Low in the curved back of a robot's plastic figure is an opening, 216 wide and 94 high, from z = 372 to 466, with 6 mm corners. Above it the edge is cut 12 mm higher over the middle, 136 wide at the bottom and 88 at the top, so that fingers can get in. Behind it are switches and plugs. I want a lid for it that staff pull off by hand, and that keeps rain from the gap off the switches.

y is forward of the wheel axis, z from the ground. The figure's skin is 4 mm thick and lies near y = -317 at z = 386, curving forward to the sides and top; below that it tucks in, to y = -313 at the opening's lower edge. A flat steel panel, 200 wide, has its face at y = -260 and reaches up to z = 462. What is mounted on it stands out to y = -286 at most, near x = ±62, z = 446, and to y = -280 in the middle at z = 444. Below, two screw heads at x = ±68 reach y = -290, up to z = 381. We'll need 60 each year.

The steel panel behind gives the fastening: four 10 x 3 magnets hold on it, with no catch to break. They sit in 16 mm posts at x = ±88, z = 394 and 448, outside the switches, and the posts' ends rest on the panel at y = -260, which also sets the depth.

The face follows the figure's curve, 4 mm thick and 2.5 mm proud (about 6 at the lower edge, where the skin tucks in), with 0.8 mm of play round the edge. Curve, posts and rain guard in one piece, 60 times a year, mean printing in PA12 powder; I paint it to suit the figure.

Rain enters at the finger gap. Behind it I put a cup 128 mm wide with 2 mm walls, whose back wall stands up behind the gap. A slot 12 x 3 mm in its floor lets the water run down the flap's inner face and out at the lower edge, which hangs 2 mm outside the tucked-in skin. At each end the gap runs 4 mm past the cup; what drips in there falls close behind the face, well short of the plugs. The cup's back is at y = -289, so it passes the plugs with 3 mm to spare.

CAD program (CadQuery, mm):

```python
"""Shell flap. Rain that enters the finger gap is caught in a cup, runs down the inner face, and drips off outside the shell's hem.

The shell is the figure, and its hem is the edge that tucks in below z = 386. The white ends are tail and nose of the base
under the figure, whose plan the shell's lower part takes up.
"""

import math
import cadquery as cq

SIDES = (1, -1)  # right, left
RIM_Z = 362
END_X = 230
PLAN_X = 236
TAIL = dict(crease=190, radius=20, sag=3, rows=((20, -317, -281, -174), (190, -320, -285, -208), (377, -312, -272, -158)))
NOSE = dict(crease=210, radius=24, sag=1, rows=((20, 260, 255, 196), (170, 270, 264, 228), (377, 254, 231, 180)))
SHELL_ROWS = ((386, 237, 0, -317, 258, 3.9, 9, 0.85), (430, 236, 0, -315, 261, 3.7, 9, 0.5), (480, 229, 0, -308, 251, 3.5, 7, 0.2),
              (540, 213, 0, -289, 228, 3.3, 5, 0), (610, 192, 5, -263, 212, 3.2, 4, 0), (690, 174, 20, -231, 205, 3.1, 3.6, 0),
              (770, 163, 40, -192, 218, 3, 3.6, 0), (850, 157, 59, -140, 239, 3, 3.9, 0), (930, 153, 77, -76, 256, 2.9, 4.5, 0),
              (1000, 149, 96, -10, 270, 2.7, 4.9, 0), (1110, 134, 140, 92, 288, 2.4, 4.9, 0))
SHELL_WALL = 4
FLAP_HALF, FLAP_Z0, FLAP_Z1, FLAP_R, FLAP_PROUD, FLAP_GAP = 108, 372, 466, 6, 2.5, 0.8
FINGER_HALF, FINGER_H = 56, 12  # finger gap over the flap
CUP_HALF, CUP_Y, CUP_Z, CUP_WALL, CUP_WEEP = 64, -289, 448, 2, (12, 3)  # cup behind the finger gap, and its drain
FLAP_MAGNETS = [(s * 88, z) for z in (394, 448) for s in SIDES]  # x, z
MAGNET_PLAY = 0.3  # room for glue in the printed pockets
CONSOLE_Y = -260


def box(x0, x1, y0, y1, z0, z1):
    return cq.Workplane("XY", origin=(x0, y0, z0)).box(x1 - x0, y1 - y0, z1 - z0, centered=False)


def across(y):
    """The upright plane at y, with coordinates x and z; it faces backward."""
    return cq.Workplane("XZ", origin=(0, y, 0))


def row_at(end, z):
    """The row of a white end at any height, on the parabola through its three rows."""
    rows = end["rows"]
    weights = [math.prod((z - b[0]) / (a[0] - b[0]) for b in rows if b is not a) for a in rows]
    return [sum(w * r[i] for w, r in zip(weights, rows)) for i in (1, 2, 3)]


def end_plan(end, z):
    """Plan of a white end: a shallow arc across, a rounded crease, and a cheek to each flank."""
    tip, crease, flank = row_at(end, z)
    way, cx = math.copysign(1, tip), end["crease"]
    outline = (
        cq.Workplane("XY")
        .moveTo(-cx, crease)
        .threePointArc((0, tip), (cx, crease))
        .sagittaArc((PLAN_X, flank), way * end["sag"])
        .lineTo(PLAN_X, 0)
        .lineTo(-PLAN_X, 0)
        .lineTo(-PLAN_X, flank)
        .sagittaArc((-cx, crease), way * end["sag"])
        .wire()
        .val()
    )
    face = cq.Face.makeFromWires(outline)
    return face.fillet2D(end["radius"], [v for v in face.Vertices() if abs(abs(v.X) - cx) < 0.01])


def even_points(points, count):
    """count + 1 points at even steps along a polyline."""
    run = [0]
    for a, b in zip(points, points[1:]):
        run.append(run[-1] + math.dist(a, b))
    spots = []
    for k in range(count + 1):
        s = run[-1] * k / count
        i = min(sum(r <= s for r in run), len(run) - 1) - 1
        t = (s - run[i]) / (run[i + 1] - run[i])
        spots.append([a + (b - a) * t for a, b in zip(points[i], points[i + 1])])
    return spots


def rim_points(count):
    """The right half of the base's plan at the rim, from tail to nose."""
    arcs = [e for end in (TAIL, NOSE) for e in end_plan(end, RIM_Z).Edges() if e.geomType() == "CIRCLE"]
    spots = [e.positionAt(k / 40) for e in arcs for k in range(41)]
    ring = {(round(p.x, 3), round(p.y, 3)) for p in spots if -1e-6 <= p.x <= END_X}
    return even_points(sorted(ring, key=lambda p: math.atan2(p[1], p[0])), count)


def shell_row(z):
    """A row of the shell at any height, on a smooth curve through SHELL_ROWS."""
    rows, last = SHELL_ROWS, len(SHELL_ROWS) - 1
    k = min(max(sum(r[0] <= z for r in rows) - 1, 0), last - 1)
    rate = lambda i, j: (rows[min(i + 1, last)][j] - rows[max(i - 1, 0)][j]) / (rows[min(i + 1, last)][0] - rows[max(i - 1, 0)][0])
    h = rows[k + 1][0] - rows[k][0]
    t = (z - rows[k][0]) / h
    return [(1 + 2 * t) * (1 - t) ** 2 * rows[k][j] + t * (1 - t) ** 2 * h * rate(k, j) + t * t * (3 - 2 * t) * rows[k + 1][j] + t * t * (t - 1) * h * rate(k + 1, j) for j in range(1, 8)]


def shell_ring(z, count=28):
    """Points round the shell at height z, anticlockwise from the middle of the back."""
    half, mid, back, chest, n_back, n_chest, share = shell_row(z)
    fine, rim, share = [], rim_points(count), max(share, 0)
    for k in range(201):
        c, s = math.sin(k * math.pi / 200), -math.cos(k * math.pi / 200)
        n, end = (n_back, back) if s < 0 else (n_chest, chest)
        r = (abs(c) ** n + abs(s) ** n) ** (-1 / n)
        fine.append((half * r * c, mid + (end - mid) * r * abs(s)))
    base = [(x * half / END_X, y * (back / rim[0][1] if y < 0 else chest / rim[-1][1])) for x, y in rim]
    side = [(p[0] + (q[0] - p[0]) * share, p[1] + (q[1] - p[1]) * share) for p, q in zip(even_points(fine, count), base)]
    return [(x, y, z) for x, y in side] + [(-x, y, z) for x, y in side[-2:0:-1]]


def shell_back(forward, depth):
    """A patch of the shell's back where the flap lies, so far in front of its skin, and so deep."""
    wires = []
    for z in range(RIM_Z, FLAP_Z1 + 30, 24):
        ring = shell_ring(max(z, SHELL_ROWS[0][0]))
        outer = [cq.Vector(ring[k][0], ring[k][1] + forward, z) for k in range(-5, 6)]
        inner = [p + cq.Vector(0, depth, 0) for p in outer[::-1]]
        steps = list(range(len(outer)))
        wires.append(
            cq.Wire.assembleEdges(
                [
                    cq.Edge.makeSpline(outer, parameters=steps),
                    cq.Edge.makeLine(outer[-1], inner[0]),
                    cq.Edge.makeSpline(inner, parameters=steps),
                    cq.Edge.makeLine(inner[-1], outer[0]),
                ]
            )
        )
    return cq.Workplane(obj=cq.Solid.makeLoft(wires))


top, inner = FLAP_Z1 - FLAP_GAP, shell_row(CUP_Z)[2] + SHELL_WALL - FLAP_PROUD

outline = (
    across(-285)
    .center(0, (FLAP_Z0 + FLAP_Z1) / 2)
    .rect(2 * (FLAP_HALF - FLAP_GAP), FLAP_Z1 - FLAP_Z0 - 2 * FLAP_GAP)
    .extrude(50)
    .edges("|Y")
    .fillet(FLAP_R - FLAP_GAP)
)
flap = shell_back(-FLAP_PROUD, SHELL_WALL).intersect(outline)

# cup, and posts for the magnets
half = [(CUP_HALF, top - 1), (FINGER_HALF - FINGER_H - 2, top + FINGER_H - 0.5)]
cup = (
    box(-CUP_HALF, CUP_HALF, -330, CUP_Y, CUP_Z, top - 1)
    .cut(box(CUP_WALL - CUP_HALF, CUP_HALF - CUP_WALL, -330, CUP_Y - CUP_WALL, CUP_Z + CUP_WALL, top))
    .cut(box(-CUP_WEEP[0] / 2, CUP_WEEP[0] / 2, -330, inner + CUP_WEEP[1], CUP_Z, top))
    .union(across(CUP_Y).polyline(half + [(-x, z) for x, z in half[::-1]]).close().extrude(CUP_WALL))
    .union(across(CONSOLE_Y).pushPoints(FLAP_MAGNETS).circle(16 / 2).extrude(60))
    .intersect(shell_back(1 - FLAP_PROUD, 70))
)

pockets = across(CONSOLE_Y).pushPoints(FLAP_MAGNETS).circle((10 + MAGNET_PLAY) / 2).extrude(3)
flap = flap.union(cup).cut(pockets)

result = flap
```
